- Upright back plate for all the electrical gear of a charging pedestal, about 5 kg with its covers and wires.
- Datum: centreline; heights from the ground.
- Posts: flat faces from ±110 mm outward, with M5 slot nuts at ±134, any height. Side panels begin at ±150. Base at 11, roof at 1,290.
- Braces share the slot screws at 487, 890 and 1,010.
- M5: rails ±50 at 315, 490, 640, 790; cable shelf ±38 at 130; guard ±65 at 262 and ±66 at 862; wire bar ±56 at 908.
- M6: earth bar ±52.5 at 215.
- M3: monitors ±35.6 at 868 and 892; lamp driver ±44.5 at 1,212; incomer box (-54, 247), (15, 233); two boards centred at 1,020 and 1,132, each at 0 and ±75, 45 above and below.
- Wires and two drain hoses run up both sides and need tying.
- Gear is fitted from the front only. 1,500 a year.

Everything is wired on a bench and then lowered in as one unit, so I want a single flat plate. 1.5 mm galvanised steel carries the light gear, holds pressed-in nuts and needs no paint. With no folds, it is one laser blank.

It runs from 100 to 1,235 mm up. Five ears on each side reach out to ±142, over the posts' slots and 8 mm short of the side panels. Three pairs lie where the braces are, so one screw holds both brace and plate. The other two pairs, at 125 and 1,210, hold the ends. Between the ears the plate is 212 mm wide.

Holes for clinch nuts and standoffs give every rail, board and bracket a thread that is used from the front, as nobody can reach behind. Forty-six pairs of slots, 7 x 3 mm, leave a bridge of steel for a cable tie wherever a wire or hose is held. The laser cuts them in the same run.

CAD program (build123d, mm):

```python
"""Gear plate, drawn lying flat: x from the centreline, y the height from the ground (names in _Z too), z = 0 the front face."""

from build123d import *

CLEAR = {3: 3.4, 3.5: 3.9, 4: 4.5, 5: 5.5, 6: 6.6, 12: 14}  # clearance holes by thread
NUT_SLOT_Y = 134
SOCKET_Z = 950
BRACE_PITCH, LOW_BRACE_Z = 120, 487  # of their screws
BRACES = [(LOW_BRACE_Z, 1), (SOCKET_Z - BRACE_PITCH / 2, 1), (SOCKET_Z + BRACE_PITCH / 2, -1)]  # 1 with the tabs up, -1 down
GEAR_T, GEAR_W, GEAR_Z, GEAR_TOP = 1.5, 284, 100, 1235
GEAR_WAIST, GEAR_EAR_H, GEAR_SCREW_Z = 212, 50, (125, 1210)
GEAR_EARS = [*GEAR_SCREW_Z, *(z for z, _ in BRACES)]  # the middle ones lie under the braces' tabs
RAIL_SLOT_PITCH = 25
ROWS = {"supply": 315, "breakers": 490, "meters": 640, "contactors": 790}  # far enough apart to bow a link into its terminals
POLE = 17.8
SIDE_X = (-2 * POLE, 2 * POLE)  # the columns of devices for sockets A and B
INCOMER_FIXINGS = [(-54, -68), (15, -82)]
MONITOR_Z = 880
MONITOR_SCREW_PITCH = 24
EARTH_BAR_Z = 215
EARTH_WAYS = 10
EARTH_PITCH = 15
SHELF_Z = 108
SHELF_H = 32
SHELF_SCREW_PITCH = 76
PILLARS = [(k * x, z) for x, z in ((65, 262), (66, 862)) for k in (-1, 1)]
CONTROL_Z = 1020
COMMS_Z = 1132
CARD = (160, 100)
BOARD_MARGIN = 5
DRIVER_Z = 1212
DRIVER_SCREW_PITCH = 89
CHANNEL_X, CHANNEL_TIES, BOND_TIE_Z = 68, (390, 435, 525, 672), 122  # mains wires run beside the devices, under the guard
EDGE_X, EDGE_TIES = 96, (430, 555, 680, 805)  # the shunt release's lead on the left, the site's network cable on the right
LIGHT_TIES, LIGHT_CHANNEL_TIE, NETWORK_TIES = (940, 1050, 1160), 820, (185, 320, *EDGE_TIES, 900, 1005)
HOSE_X = 84
HOSE_TIES = (785, 660, 535, 410, 280, 145)
TIE_SLOT = (7, 3)
TIE_BRIDGE = 9
FEED_TIES, COIL_TIE, LAMP_TIE, RELEASE_TIE = (920, 825, 760), (0, 890), (80, 1226), (-68, 915)
REAR_BOND_TIE, BASE_BOND_TIE = ((k * 56, 109) for k in (-1, 1))
TIE_BAR_Z = 908
TIE_BAR_PITCH = 112
CLINCH = {3: (4.2, 6.3, 1.5), 5: (6.4, 8.7, 2), 6: (8.7, 11, 4)}  # shank, body, high
STANDOFF_D = 4.2


def pair(pitch, y=0):
    return [(-pitch / 2, y), (pitch / 2, y)]


def card_holes(z=0):
    x, y = (size / 2 - BOARD_MARGIN for size in CARD)
    return [(i * x, z + k * y) for k in (-1, 1) for i in (-1, 0, 1)]


RAIL_SCREWS = [p for z in ROWS.values() for p in pair(4 * RAIL_SLOT_PITCH, z)]
SHELF_SCREWS = pair(SHELF_SCREW_PITCH, SHELF_Z + SHELF_H - 10)
EARTH_HOLES = [((k - (EARTH_WAYS - 1) / 2) * EARTH_PITCH, EARTH_BAR_Z) for k in range(EARTH_WAYS)]
EARTH_FIXINGS = [EARTH_HOLES[1], EARTH_HOLES[-2]]
MONITOR_SCREWS = [(x, MONITOR_Z + k * MONITOR_SCREW_PITCH / 2) for x in SIDE_X for k in (-1, 1)]
DRIVER_SCREWS = pair(DRIVER_SCREW_PITCH, DRIVER_Z)
INCOMER_SCREWS = [(x, ROWS["supply"] + y) for x, y in INCOMER_FIXINGS]
TIE_POINTS = [p for x, heights in ((CHANNEL_X, (BOND_TIE_Z, *CHANNEL_TIES)), (HOSE_X, HOSE_TIES)) for z in heights for p in pair(2 * x, z)]
TIE_POINTS += [(x, z) for x, heights in ((CHANNEL_X, FEED_TIES), (-EDGE_X, EDGE_TIES + LIGHT_TIES), (EDGE_X, NETWORK_TIES)) for z in heights]
TIE_POINTS += [(-CHANNEL_X, LIGHT_CHANNEL_TIE), COIL_TIE, LAMP_TIE, RELEASE_TIE, REAR_BOND_TIE, BASE_BOND_TIE]
TIE_BAR_SCREWS = pair(TIE_BAR_PITCH, TIE_BAR_Z)
BOARD_SCREWS = card_holes(CONTROL_Z) + card_holes(COMMS_Z)


def discs(points, d):
    """Round holes, to be taken from a sketch."""
    with BuildSketch() as holes:
        with Locations(*points):
            Circle(d / 2)
    return holes.sketch


def span(x0, x1, y0, y1):
    with BuildSketch() as field:
        with Locations(((x0 + x1) / 2, (y0 + y1) / 2)):
            Rectangle(abs(x1 - x0), abs(y1 - y0))
    return field.sketch


with BuildPart() as plate:
    with BuildSketch() as outline:
        add(span(-GEAR_WAIST / 2, GEAR_WAIST / 2, GEAR_Z, GEAR_TOP))
        with Locations(*[(0, z) for z in GEAR_EARS]):
            Rectangle(GEAR_W, GEAR_EAR_H)  # ears, bolted to the posts' slots
        fillet(outline.vertices(), 6)
        add(discs([p for z in GEAR_EARS for p in pair(2 * NUT_SLOT_Y, z)], CLEAR[6]), mode=Mode.SUBTRACT)
        add(discs(RAIL_SCREWS + SHELF_SCREWS + PILLARS + TIE_BAR_SCREWS, CLINCH[5][0]), mode=Mode.SUBTRACT)
        add(discs(EARTH_FIXINGS, CLINCH[6][0]), mode=Mode.SUBTRACT)
        add(discs(BOARD_SCREWS, STANDOFF_D), mode=Mode.SUBTRACT)
        add(discs(MONITOR_SCREWS + DRIVER_SCREWS + INCOMER_SCREWS, CLINCH[3][0]), mode=Mode.SUBTRACT)
        with Locations(*TIE_POINTS), Locations(*pair(TIE_BRIDGE)):
            SlotOverall(*TIE_SLOT, rotation=90, mode=Mode.SUBTRACT)
    extrude(amount=-GEAR_T)

result = plate.part
```
